In a robot arm with three concentric drive shafts, this hub joins the middle shaft to its belt pulley.

Measured from the front face of the front bearing:
- Bearings 50 × 65 × 7 mm at 0 to 7 and 43 to 50 mm. The front one sits in the 65 mm bore of another turning hub, which reaches to 11 mm.
- Pulley, 24 mm wide, 55 H7 bore, at 13 to 37 mm.
- The middle shaft enters from the front and ends at 35.5 mm. Its spline is 42 mm across, module 1.5, 26 teeth.
- A 28 mm sleeve on the inner shaft runs right through at its own speed.
- 28 N·m peak, reversing, at up to 3,200 rpm. 300 a year.

Everything nests here, so the walls are what the neighbours leave. Under the front bearing the hub is 50 mm outside and about 42.3 mm at the bottom of the spline. That 3.9 mm wall sees only 2 MPa at 28 N·m. Tempered 42CrMo4, turned from tube, gives the spline hard-wearing flanks.

The spline is 33 mm long and ends in a 3 mm relief of 43 mm diameter, where the tool runs out. Behind it the bore narrows to 31 mm, which clears the inner sleeve by 1.5 mm all round and leaves the shaft's end 0.5 mm of room.

The pulley goes on from the rear and is shrunk onto a seat 0.09 mm over size, against a 62 mm collar. That collar partly lies inside the other hub's 65 mm bore and clears it by 1.5 mm. The steps beside both journals position the bearings' inner rings.

CAD program (CadQuery, mm):

```python
"""Pulley hub. z runs to the rear; the front bearing's front face, from which the brief measures, lies at z = 57."""

import math
import cadquery as cq

PRESS, SHRINK = 0.016, 0.09  # added to a shaft under a bearing, and under a hub that is shrunk on


def polar(r, angle):
    return r * math.cos(math.radians(angle)), r * math.sin(math.radians(angle))


def chamfered(points):
    """A turned profile of (radius, z); a third number is the chamfer at that corner."""
    out = []
    for before, (r, z, *c), after in zip(points[-1:] + points[:-1], points, points[1:] + points[:1]):
        out += [(r + (p[0] - r) * c[0] / math.dist(p[:2], (r, z)), z + (p[1] - z) * c[0] / math.dist(p[:2], (r, z))) for p in (before, after)] if c else [(r, z)]
    return out


CASE_LONG = 100
SPLINE_MODULE = 1.5
SPLINE_PLAY = 0.03
QUILLS = {"A5": 42}  # outside
HUB_SPLINES = {"pulley hub": (57, 90)}
HUB_SEAT = (55 + SHRINK) / 2
PULLEY_HUB_PROFILE = chamfered([(18.3, 57, 0.5), (25 + PRESS / 2, 57, 0.5), (25 + PRESS / 2, 64), (27, 64), (27, 66), (31, 66, 0.5), (31, 70), (HUB_SEAT, 70), (HUB_SEAT, CASE_LONG, 0.8),
                                (25 + PRESS / 2, CASE_LONG), (25 + PRESS / 2, CASE_LONG + 7, 0.5), (15.5, CASE_LONG + 7, 0.5), (15.5, 93), (21.5, 93), (21.5, 90), (18.3, 90)])


def turned(profile):
    """Revolves a profile of (radius, z) about z."""
    return cq.Workplane("XZ").polyline(profile).close().revolve(360, (0, 0), (0, 1))


def flank(module, teeth, thinner, radii):
    """(radius, half the tooth's angle) along a 20 degree involute."""
    r = module * teeth / 2

    def involute(radius):
        pressure = math.acos(min(1, r * math.cos(math.radians(20)) / radius))
        return math.tan(pressure) - pressure
    return [(q, math.degrees((math.pi * module / 2 - thinner) / (2 * r) + involute(r) - involute(q))) for q in radii]


def gear_corners(module, teeth, thinner, root=1.25, tip=1):
    r = module * teeth / 2
    foot = max(r * math.cos(math.radians(20)), r - 0.6 * module)
    rise = flank(module, teeth, thinner, (r - root * module, *[foot + share * (r + tip * module - foot) for share in ((0, 0.2, 0.45, 0.7, 1) if teeth < 20 else (0, 0.3, 0.65, 1))]))
    return [polar(q, 360 * k / teeth + hand * half) for k in range(teeth) for hand in (-1, 1) for q, half in rise[::-hand]]


def spline_teeth(d):
    return round(d / SPLINE_MODULE) - 2


def spline_hole(d, z0, z1):
    """The hole that an involute spline of outside diameter d slides into."""
    corners = gear_corners(SPLINE_MODULE, spline_teeth(d), -SPLINE_PLAY, 0.8, 1.1)
    return cq.Workplane("XY", origin=(0, 0, z0)).polyline(corners).close().extrude(z1 - z0)


def make_pulley_hub():
    return turned(PULLEY_HUB_PROFILE).cut(spline_hole(QUILLS["A5"], *HUB_SPLINES["pulley hub"]))


result = make_pulley_hub()
```
